Please design the bearing housing for the jaw hinges of a timber grapple. Four go into each frame, so 1,600 a year.

It is fixed in a 12.7 mm steel cheek. Take the cheek's face as z = 0, with the cheek filling z = 0 to 12.7. The jaw's plates stand at z = -8.5 and z = 53.5; at two of the four housings, the end of a 66.7 mm spacer welded to the plate stands at z = -8.5 instead.

The housing holds two flanged bushes, 45 x 50 x 25 mm with flanges 60 x 2.5 mm, which take the side thrust. Leave 1.25 mm of play at each end. The seats are finished after the frame is welded.

A grease nipple, M8 x 1, goes on top beyond the cheek, inside a U-shaped guard 41 mm wide and 30 mm long. At stall the hinge pin presses with about 195 kN. Mud and water are constant.

A round body is quick to turn from heavy S355 tube, and it welds to the cheek on both sides. The body is 82 mm in diameter, which leaves a 16 mm wall round the 50 mm bush seat. A 98 mm collar, 6 mm thick, lies against the cheek, so it sets the depth and carries side thrust toward the cheek without relying on the weld alone.

The length is 57 mm, from z = -6 to 51. Recesses of 61 x 1.25 mm sink half of each bush flange. The flanges then stand 1.25 mm proud and leave the play asked for. The program shows seats and recesses as finished. Before welding, the bore is turned to 48 mm right through and the recesses are left uncut, so 1 mm a side remains to bore in line in the welded frame.

The two bushes carry 195,000/(2 × 22.5 × 45) = 96 MPa. A flat milled 36 mm from the axis, where 11 mm of wall remains, seats the nipple and its guard. It starts at the cheek's far face, and the grease hole comes out at the gap between the bushes.

The part in FreeCAD (millimetres):

```python
"""Pivot boss. z = 0 is the collar's face on the cheek; the nipple's seat looks toward +x."""

import FreeCAD as App
import Part
from FreeCAD import Vector

HOOD_T = 12.7
BORE = 45  # of the fitted bushes; it only sets the depth of the grease hole
BUSH_OD = 50  # the seat, H7 when finished
BUSH_RECESS_D, BUSH_RECESS = 61, 1.25
LEAD_IN = 1
BOSS_D, BOSS_L = 82, 57
BOSS_COLLAR_D, BOSS_COLLAR_L = 98, 6
BOSS_FLAT, BOSS_FLAT_L = 36, 31  # the nipple's seat: height above the axis, and length
BOSS_NIPPLE = 26  # from the collar
NIPPLE_D, NIPPLE_DRILL = 8, 7  # DIN 71412 A, M8 x 1
NIPPLE_TAP_DEEP = 8


def turned(profile):
    """A solid of revolution about z, from its half section (radius, z)."""
    pieces = []
    for (r1, z1), (r2, z2) in zip(profile, profile[1:]):
        if z1 == z2:  # a shoulder
            continue
        if r1 == r2:
            pieces.append(Part.makeCylinder(r1, z2 - z1, Vector(0, 0, z1)))
        else:
            pieces.append(Part.makeCone(r1, r2, z2 - z1, Vector(0, 0, z1)))
    return pieces[0].multiFuse(pieces[1:]).removeSplitter()


def half_section(*points):
    """A half section from (diameter, z)."""
    return [(d / 2, z) for d, z in points]


def drilled(at, along, d, depth):
    """What a 118 degree drill takes out."""
    point = Part.makeCone(d / 2, 0, 0.3 * d, at + along * depth, along)
    return bored(at, along, d, depth).fuse(point)


def bored(at, along, d, depth):
    """A hole with a flat floor, or the length of a thread."""
    return Part.makeCylinder(d / 2, depth, at, along)


def nipple_hole(at, along, depth):
    return drilled(at, along, NIPPLE_DRILL, depth).fuse(bored(at, along, NIPPLE_D, NIPPLE_TAP_DEEP)).removeSplitter()


def seat(d, length):
    """A through bore along z, with a lead-in at both ends."""
    r = d / 2
    return turned([(r + LEAD_IN, 0), (r, LEAD_IN), (r, length - LEAD_IN), (r + LEAD_IN, length)])


BOSS_END = BOSS_L - BOSS_COLLAR_L
BOSS_ENDS = [(-BOSS_COLLAR_L, 1), (BOSS_END, -1)]  # z, and the way into the bore
BOSS_COLLAR = [(BOSS_D + 2, -BOSS_COLLAR_L), (BOSS_COLLAR_D, -1)]  # (diameter, z)
BOSS_BODY = [(BOSS_D - 2, BOSS_END), (BOSS_D, BOSS_END - 1), (BOSS_D, 0), (BOSS_COLLAR_D, 0)]

body = turned(half_section(*BOSS_COLLAR, *reversed(BOSS_BODY)))
bore = seat(BUSH_OD, BOSS_L - 2 * BUSH_RECESS).translated(Vector(0, 0, BUSH_RECESS - BOSS_COLLAR_L))
grease = nipple_hole(Vector(BOSS_FLAT, 0, BOSS_NIPPLE), Vector(-1, 0, 0), BOSS_FLAT - BORE / 2)
recesses = [bored(Vector(0, 0, z), Vector(0, 0, way), BUSH_RECESS_D, BUSH_RECESS) for z, way in BOSS_ENDS]

boss = body
for recess in recesses:
    boss = boss.cut(recess)
boss = boss.cut(bore)
# seat for the nipple and its guard
boss = boss.cut(Part.makeBox(BOSS_D, BOSS_D, BOSS_FLAT_L, Vector(BOSS_FLAT, -BOSS_D / 2, HOOD_T)))
boss = boss.cut(grease)

result = boss.removeSplitter()
Part.show(result)
```
